- Drives a slide's timing belt: AT5, 25 mm wide, 100 mm of belt a turn.
- 13 N m, reversing, at 200 rpm. Side load up to 2,500 N, and 2,300 N toward the shaft's shoulder.
- Datum: that shoulder, 25 mm across. Round it, level with it, lie the fixed faces of the shaft seal and the gear housing, out to 60 mm across.
- Shaft: 16 mm, 28 long. Key 5 wide, from 3 to 25, its top 10 mm from the axis.
- Belt's middle at 17.
- Two flange rings keep the belt on: bore 26, outside 36, 1.5 thick. They must stay on without screws.
- A washer 21 mm across and 4 thick, with an M5 countersunk screw in the shaft's end, holds the pulley endways. Nothing should stand out beyond 35.
- Open to chips and coolant.
- 300 units yearly.

100 mm of belt at 5 mm pitch means 20 teeth, on an outside diameter of 30.6 mm. At 300 a year the teeth are hobbed in a turned C45 blank, with a topping hob that also rounds their tips to 0.7 mm. The grooves have straight flanks at 50 degrees and are 1.1 deep.

The teeth run from 3 to 31, so a 25 mm belt has 3 mm of side room and its middle falls at 17. The flange rings slip onto 26 mm seats against the teeth's ends, and a thin bead outside each is staked over it. A 23 mm boss, 1 mm long, stands on the shoulder and keeps the inner bead 1 mm off the seal and the housing.

The bore is 16 mm with a 5 mm keyway. The key presses with 13 / 0.008 = 1,625 N on 2 × 17 mm, or 48 MPa. Between keyway and tooth grooves at least 3.6 mm of steel remains.

The bore ends at 28.5, half a millimetre past the shaft, so the washer clamps the pulley and not the shaft. A 23 mm counterbore sinks the washer within the 33 mm length.

CAD program (CadQuery, mm):

```python
"""Pulley, with its beads drawn as staked over the flange rings; until then they are no wider than the rings' seats."""

from math import radians, tan
import cadquery as cq

BREAK = 0.3  # edge of a small or bought part
SLIP = 0.04

OUTPUT_D = 16
KEY_W = 5
HUB_KEYWAY_TO = 10.3
PULLEY_TEETH = 20
PULLEY_D = 30.6
PULLEY_L = 33
GROOVE_W, GROOVE_DEPTH, GROOVE_ANGLE, GROOVE_TIP_R, GROOVE_ROOT_R = 2.7, 1.1, 50, 0.7, 0.3
PULLEY_HUB_D = 23
PULLEY_HUB_L = 1
RIM_T = 1.5
RIM_BORE = 26
BEAD_D = 27
BEAD_L = 0.5
WASHER_SEAT = 28.5
TEETH_FROM, TEETH_TO = PULLEY_HUB_L + BEAD_L + RIM_T, PULLEY_L - BEAD_L - RIM_T


def half_section(points):
    """A half profile (radius, z), revolved about z."""
    return cq.Workplane("XZ").polyline(points).close().revolve(360, (0, 0, 0), (0, 1, 0))


def pulley_bore(length):
    shaft_r, washer_r = OUTPUT_D / 2, PULLEY_HUB_D / 2
    return half_section(
        [
            (0, 0),
            (shaft_r + BREAK, 0),
            (shaft_r, BREAK),
            (shaft_r, WASHER_SEAT - BREAK),
            (shaft_r + BREAK, WASHER_SEAT),
            (washer_r, WASHER_SEAT),
            (washer_r, length - BREAK),
            (washer_r + BREAK, length),
            (0, length),
        ]
    )


def pulley_teeth():
    """AT5 grooves with straight flanks and rounded tips; the first lies on x."""
    floor, out = PULLEY_D / 2 - GROOVE_DEPTH, 2 * GROOVE_DEPTH
    mouth = GROOVE_W / 2 + out * tan(radians(GROOVE_ANGLE / 2))
    groove = [(0, -GROOVE_W / 2), (out, -mouth), (out, mouth), (0, GROOVE_W / 2), (0, -GROOVE_W / 2)]
    middle = floor + GROOVE_DEPTH / 2
    return (
        cq.Sketch()
        .circle(PULLEY_D / 2)
        .parray(floor, 0, 360, PULLEY_TEETH)
        .polygon(groove, mode="s")
        .reset()
        .vertices()
        .filter(lambda v: v.Center().Length < middle)
        .fillet(GROOVE_ROOT_R)
        .reset()
        .vertices()
        .filter(lambda v: v.Center().Length > middle)
        .fillet(GROOVE_TIP_R)
        .reset()
    )


outside = half_section(
    [
        (0, 0),
        (PULLEY_HUB_D / 2, 0),
        (PULLEY_HUB_D / 2, PULLEY_HUB_L),
        (BEAD_D / 2, PULLEY_HUB_L),
        (BEAD_D / 2, TEETH_FROM - RIM_T),
        ((RIM_BORE - SLIP) / 2, TEETH_FROM - RIM_T),
        ((RIM_BORE - SLIP) / 2, TEETH_TO + RIM_T),
        (BEAD_D / 2, TEETH_TO + RIM_T),
        (BEAD_D / 2, PULLEY_L),
        (0, PULLEY_L),
    ]
)

teeth = (
    cq.Workplane("XY")
    .workplane(offset=TEETH_FROM)
    .placeSketch(pulley_teeth())
    .extrude(TEETH_TO - TEETH_FROM)
)
keyway = cq.Workplane("XY").box(HUB_KEYWAY_TO, KEY_W, WASHER_SEAT, centered=(False, True, False))

result = outside.union(teeth).cut(pulley_bore(PULLEY_L)).cut(keyway)
```
